This gear turns the drive wheel's fork on a guided vehicle, 90 degrees each way. Heights are from the top face of the slewing bearing's inner ring. That ring has an 80 mm bore, a flat face out to 114 mm and ten holes for M5 screws on a 97 mm circle. The screws go down through gear and ring into the fork. A fixed plate surrounds the ring up to 10 mm high, with a 132 mm opening. A sheet guard is 52 mm up. Two pinions of 18 teeth, module 2.5, stand 142.5 mm from the axis on opposite sides; their teeth run from 15 to 37 mm. The motor's pinion puts 54 N m on the gear, 108 N m at peak. A 10 mm cable hangs through the middle and twists with the fork. Dry indoor use, 60 a year.

The centre distance fixes the teeth: 2 × 142.5 / 2.5 − 18 = 96. At peak the tooth force is 108 / 0.12 = 900 N. On a 20 mm face that is about 40 MPa at the root, so plain C45 does without hardening.

The blank is turned from a slug, then drilled and hobbed. A 112 mm hub lifts the teeth to 16 mm, 6 mm clear of the plate, and passes its opening with 10 mm all round. A short spigot centres the gear in the ring's bore.

A 210 mm recess in the top leaves an 8 mm web inside the rim and sinks the screw heads below the rim's top. The 44 mm cable bore has chamfered edges, so the cable does not rub on a corner.

The model, in build123d:

```python
"""Steering gear. z = 0 seats on the bearing's inner ring."""

import math
from build123d import *

SIDES = (-1, 1)
Z = Vector(0, 0, 1)
CLEAR = {3: 3.4, 4: 4.5, 5: 5.5, 6: 6.6, 8: 9, 12: 13.5}  # ISO 273 clearance holes
SKIN = 2
TOP_Z = 348
RAIL_H = 60
RAIL_TOP = TOP_Z - SKIN
RAIL_Z = RAIL_TOP - RAIL_H
DRIVE_PLATE_T = 12
SLEW_SEAT = 2
DRIVE_PLATE_Z = RAIL_Z - DRIVE_PLATE_T
SLEW_D = 80
SLEW_IN = 97
SLEW_N = 10
SLEW_TOP = DRIVE_PLATE_Z + SLEW_SEAT
MODULE = 2.5
GEAR_N = 96
GEAR_W = 20
BACKLASH = 0.15
GEAR_Z, GEAR_WEB, HUB_D, CABLE_BORE = RAIL_Z + 6, 24, 112, 44


def circle(pcd, count, start=0.0):
    return [(pcd / 2 * math.cos(a), pcd / 2 * math.sin(a)) for a in (math.radians(start + 360 * k / count) for k in range(count))]


def outline(points):
    """A sketch through corners (u, v) or (u, v, radius)."""
    with BuildSketch(mode=Mode.PRIVATE) as sketch:
        Polygon(*[p[:2] for p in points], align=None)
        for u, v, radius in (p for p in points if len(p) > 2):
            fillet(sketch.vertices().sort_by_distance((u, v, 0))[0], radius)
    return sketch.sketch


def boss(d, start, end, points=((0, 0),), plane=Plane.XY, mode=Mode.ADD):
    with Locations(*[plane.location * Pos(u, v, (start + end) / 2) for u, v in points]):
        Cylinder(d / 2, abs(end - start), mode=mode)


def holes(d, points=((0, 0),), plane=Plane.XY, span=(-100, 100)):
    boss(d, *span, points, plane, Mode.SUBTRACT)


def turn(profile):
    """A revolve about z of corners (diameter, z)."""
    revolve(Plane.XZ * outline([(d / 2, *rest) for d, *rest in profile]), Axis.Z)


def gear_teeth(count):
    """Involute teeth of 20 degrees, one of them on +x."""
    pitch = MODULE * count / 2
    base, root, tip = pitch * math.cos(math.radians(20)), pitch - 1.25 * MODULE, pitch + MODULE
    involute = lambda r: math.tan(a := math.acos(min(base / r, 1))) - a
    half = lambda r: (math.pi * MODULE / 2 - BACKLASH) / (2 * pitch) + involute(pitch) - involute(r)
    point = lambda r, a: (r * math.cos(a), r * math.sin(a))
    low, step = max(base, root), 2 * math.pi / count
    radii = [low + (tip - low) * f for f in (0, 0.12, 0.35, 0.65, 1)]
    with BuildSketch(mode=Mode.PRIVATE) as sketch:
        with BuildLine():
            for mid in (k * step for k in range(count)):
                for s in SIDES:
                    Spline([point(r, mid + s * half(r)) for r in radii])
                    if low > root:
                        Line(point(root, mid + s * half(low)), point(low, mid + s * half(low)))
                ThreePointArc(*[point(tip, mid + s * half(tip)) for s in (-1, 0, 1)])
                ThreePointArc(point(root, mid + half(low)), point(root, mid + step / 2), point(root, mid + step - half(low)))
        make_face()
    return sketch.sketch


low, pilot = GEAR_Z - SLEW_TOP, SLEW_D - 0.02
with BuildPart() as part:
    extrude(Plane.XY.offset(low) * gear_teeth(GEAR_N), GEAR_W, Z)
    turn([(0, -6), (pilot - 2, -6), (pilot, -5), (pilot, 0), (HUB_D, 0), (HUB_D, low), (0, low)])
    holes(210, span=(GEAR_WEB, 50))
    holes(CABLE_BORE)
    chamfer(part.edges().filter_by(GeomType.CIRCLE).filter_by(lambda e: abs(e.radius - CABLE_BORE / 2) < 0.01), 2)
    holes(CLEAR[5], circle(SLEW_IN, SLEW_N))

result = part.part
```
